- Closes one end of the space between a wall-mounted panelboard front and its breaker plate. With the door open, a 12 mm finger mustn't reach the wiring.
- Datum: the door opening's end edge, 314 mm long, and the front sheet's back.
- Breaker plate: ends 26.5 mm inside the edge, 42 mm deep. The front may sit 1.6 mm off centre.
- Door: edge 2.5 mm inside, back level with the sheet's. Lap it by 12.7 mm without touching; it bears elsewhere.
- Side channels: walls 142.6 mm left and 137 mm right of centre, ending 15.5 mm inside the edge, 36.75 mm deep. Tie them together.
- Room: 35 mm outward from the edge, 190 mm either side of centre.
- Load: 100 N on the open door, 323.5 mm from its pins, twists the hinge-side channel by 32 N·m, shared with the sheet and the opposite end.
- Indoors; 6,000 a year.

The plate stops short of the opening's end, so a plain wall would leave a gap there. The wall's inner face is 15.2 mm inside the edge, which gives the 12.7 mm lap on the door. That is 11.3 mm beyond the plate, or 12.9 mm with the front off centre, enough for the finger. So the lip turns inward and laps the plate by 18 mm. It runs 1 mm behind the side channels and 2.75 mm in front of the plate.

The part is 1.5 mm DC01, laser cut and bent on a press brake. Its flange reaches 32 mm outward for spot welds to the sheet. From 5 mm outside the edge the face slopes away, leaving about 0.46 mm at the door's edge, so paint can't make it bear.

At 378 mm long it passes both side channels. Their ends stop 0.3 mm from its wall; corner welds close that gap and share the twist.

The part in CadQuery (millimetres):

```python
"""End rabbet."""

from math import atan2, cos, tan

import cadquery as cq

DOOR_W = 309
GAP = 2.5  # lets the door's edge swing past the frame's
CORNER_R = 2  # on the corners that a hand meets
OPENING_W = DOOR_W + 2 * GAP
BEND_R = 2  # inside every bend
RABBET_T = 1.5
RABBET_LAP = 32
DOOR_LAP = 12.7
END_WALL = 38.5
BARRIER = 30
RABBET_FACE = GAP + DOOR_LAP - RABBET_T / 2
RELIEF_X = 5
END_RELIEF = 1.2
END_L = OPENING_W + 2 * RABBET_LAP

half = RABBET_T / 2
slope = atan2(END_RELIEF, RABBET_FACE + RELIEF_X)
shift = half * tan(slope / 2)
rise = half * (1 / cos(slope) - tan(slope))

# The sheet's sharp corners, inside and outside each bend
inside = [
    (RELIEF_X + shift, RABBET_T),
    (-RABBET_FACE + half, half + END_RELIEF + rise),
    (-RABBET_FACE - half, END_WALL - half),
]
outside = [
    (RELIEF_X - shift, 0),
    (-RABBET_FACE - half, half + END_RELIEF - rise),
    (-RABBET_FACE + half, END_WALL + half),
]


def fillet_bends(body, points, radius):
    """Round the lengthwise edges that pass through the points."""
    edges = [body.edges(cq.selectors.NearestToPointSelector((x, y, 0))).val() for x, y in points]
    return body.newObject(edges).fillet(radius)


strip = (
    cq.Workplane("XY", origin=(0, 0, -END_L / 2))
    .polyline(
        [
            (RABBET_LAP, RABBET_T),
            inside[0],
            inside[1],
            outside[2],
            (-RABBET_FACE - BARRIER, END_WALL + half),
            (-RABBET_FACE - BARRIER, END_WALL - half),
            inside[2],
            outside[1],
            outside[0],
            (RABBET_LAP, 0),
        ]
    )
    .close()
    .extrude(END_L)
)
strip = fillet_bends(strip, inside, BEND_R)
strip = fillet_bends(strip, outside, BEND_R + RABBET_T)

result = strip.faces("<X").edges("|Y").fillet(CORNER_R)
```
